- Fixed shield round a vacuum bellows, against splinters of broken wafers. A moving sleeve outside it covers the rest.
- Datum: the 49 mm foot that it stands on.
- Base: a 47.4 mm round land, 12 mm high, with a tapped M3 hole at 6 mm.
- Bellows: 45 mm outside; it may bow by up to 1 mm.
- Moving sleeve: 52 mm inside. Its lower rim travels from 32 to 62 mm. With the door open, a step inside it comes down to 69.5 mm.
- Overlap at least 3 mm at all times, with at least 0.5 mm between the sleeves.
- It must come off for cleaning. No load. High vacuum.
- 400 a year.

The moving rim rises to 62 mm and the step comes down to 69.5 mm, so the height has to lie between 65 and 69.5. At 68 mm the overlap is 6 mm, and 1.5 mm stays free under the step.

The radial room is just as tight. A 47.5 mm bore slips over the land and leaves 1.25 mm round the bellows. With 50 mm outside, the gap to the moving sleeve is 1 mm. That makes the wall 1.25 mm, thin but still turnable in soft jaws.

The material is 304 stainless, turned from tube and polished so that it holds little dust and gas. One M3 screw through a 3.4 mm hole at 6 mm keeps it on the land. The foot also has four slits, 0.6 mm wide and 6 mm high, and the screw hole lies midway between two of them. All rims are broken by 0.3 mm.

CAD program (CadQuery, mm):

```python
"""Lower sleeve."""

import cadquery as cq

BOSS_Z = 178
FOOT_H = 1
GUIDE_D = 47.5
LOWER_D, SLIT_W, SLIT_H, SLIT_ANGLE, RIM_BREAK = 50, 0.6, 6, 45, 0.3
LOWER_H = 68
SLEEVE_HOLE = 3.4
LOWER_SCREW_Z = 185


def ring(outer, inner, z0, z1):
    return (
        cq.Workplane("XY", origin=(0, 0, z0))
        .circle(outer / 2)
        .circle(inner / 2)
        .extrude(z1 - z0)
    )


slits = (
    cq.Workplane("XY")
    .polarArray(LOWER_D / 2, 0, 360, 4)
    .rect(6, SLIT_W)
    .extrude(SLIT_H)
)

screw_hole = (
    cq.Workplane("XZ", origin=(0, 0, LOWER_SCREW_Z - BOSS_Z - FOOT_H))
    .circle(SLEEVE_HOLE / 2)
    .extrude(-LOWER_D)
    .rotate((0, 0, 0), (0, 0, 1), -SLIT_ANGLE)
)

result = (
    ring(LOWER_D, GUIDE_D, 0, LOWER_H)
    .edges("%CIRCLE")
    .chamfer(RIM_BREAK)
    .cut(slits)
    .cut(screw_hole)
)
```
